Inside a robot's spring balancer, two nested coil springs push on this piston while a rod draws it through the can. Distances count backward from the rod's shoulder, behind which the rod has a relief 6 mm long, then an M42 × 2 thread up to 66 mm. The outer spring is 246 mm across, of 26 mm wire, and its end lies at 56 mm; the inner one is 188 mm across, of 20 mm wire, with its end at 48 mm. They press with up to 22 and 13 kN and must stay centred. The can's bore is 257 mm, and its lid lies at 76 mm; the rod can go 6 mm further back than in this position. The can is vented and dry inside. The piston must never unscrew. Build rate: 60 a year.

The piston is a stepped disc with a hub, all of it round, so it is turned from C45, then drilled and blackened.

The rim is Ø246 × 10 mm and seats the outer spring; it clears the can by 5.5 mm, since the rod does the guiding. A step of Ø192 centres the outer spring and seats the inner one, which a further step of Ø146 centres. Each step has 1 mm of play per side in its spring.

At the hub the disc is 28 mm thick. Both springs bend it there with 22 × 79 + 13 × 53 = 2,430 N m in all, spread round Ø62: about 95 MPa, which C45 bears easily.

The Ø62 hub makes the piston's thread 66 mm long, so that it holds all 60 mm of the rod's. With thread lock, the piston is screwed tight onto the rod's shoulder with a pin spanner in two Ø10 holes on a 120 mm circle. An M8 thread through the hub's side takes a set screw whose brass tip presses on the rod's thread. At its rearmost the piston stays about 4 mm from the lid.

The model, in OpenSCAD:

```openscad
// Balancer piston. z runs forward along the rod, from the axis on which the can swings.
// The shoulder that the piston is screwed against lies at z = -228 (PISTON_FRONT);
// ROD_SHOULDER is the one at the rod's other end.

$fn = 240;

eps = 0.2;
EDGE = 1;

PISTON_BACK = -294;
PISTON_FRONT = -228;
PISTON_THREAD = 42;
SET_SCREW = 8;
PISTON_HUB = 62;
SET_SCREW_AT = [PISTON_THREAD / 2, PISTON_FRONT - 13];  // radius and station of the tip

// Coil springs: wire, outer diameter and station of the rear seat
OUTER_WIRE = 26;
OUTER_SPRING = 246;
OUTER_REAR = -284;
INNER_WIRE = 20;
INNER_SPRING = 188;
INNER_REAR = -276;
OUTER_PILOT = OUTER_SPRING - 2 * OUTER_WIRE - 2;
INNER_PILOT = INNER_SPRING - 2 * INNER_WIRE - 2;
PILOT_FRONT = INNER_REAR + 10;

SPANNER_CIRCLE = 120;
SPANNER_HOLE = [10, 12];  // diameter and depth

// The turned shape about z, with a chamfer on each edge that stands out
module turned() {
    bore = PISTON_THREAD / 2;
    flange = OUTER_SPRING / 2;
    outer = OUTER_PILOT / 2;
    inner = INNER_PILOT / 2;
    hub = PISTON_HUB / 2;
    rotate_extrude()
        polygon([
            [bore + EDGE, PISTON_BACK],
            [flange - EDGE, PISTON_BACK],
            [flange, PISTON_BACK + EDGE],
            [flange, OUTER_REAR - EDGE],
            [flange - EDGE, OUTER_REAR],
            [outer, OUTER_REAR],
            [outer, INNER_REAR - EDGE],
            [outer - EDGE, INNER_REAR],
            [inner, INNER_REAR],
            [inner, PILOT_FRONT - EDGE],
            [inner - EDGE, PILOT_FRONT],
            [hub, PILOT_FRONT],
            [hub, PISTON_FRONT - EDGE],
            [hub - EDGE, PISTON_FRONT],
            [bore + EDGE, PISTON_FRONT],
            [bore, PISTON_FRONT - EDGE],
            [bore, PISTON_BACK + EDGE]
        ]);
}

// A drilled hole with a pointed end, running up from z = 0
module pointed_hole(d, depth) {
    rotate_extrude()
        polygon([[0, -eps], [d / 2, -eps], [d / 2, depth], [0, depth + 0.6 * d / 2]]);
}

module spanner_holes() {
    for (side = [-1, 1])
        translate([side * SPANNER_CIRCLE / 2, 0, PISTON_BACK])
            pointed_hole(SPANNER_HOLE[0], SPANNER_HOLE[1]);
}

// The set screw's hole, from the hub's -y side into the bore
module piston_tap() {
    depth = PISTON_HUB / 2 - SET_SCREW_AT[0] + 0.5;
    translate([0, -PISTON_HUB / 2 + depth, SET_SCREW_AT[1]])
        rotate([90, 0, 0])
            cylinder(d = SET_SCREW, h = depth + eps);
}

difference() {
    turned();
    spanner_holes();
    piston_tap();
}
```
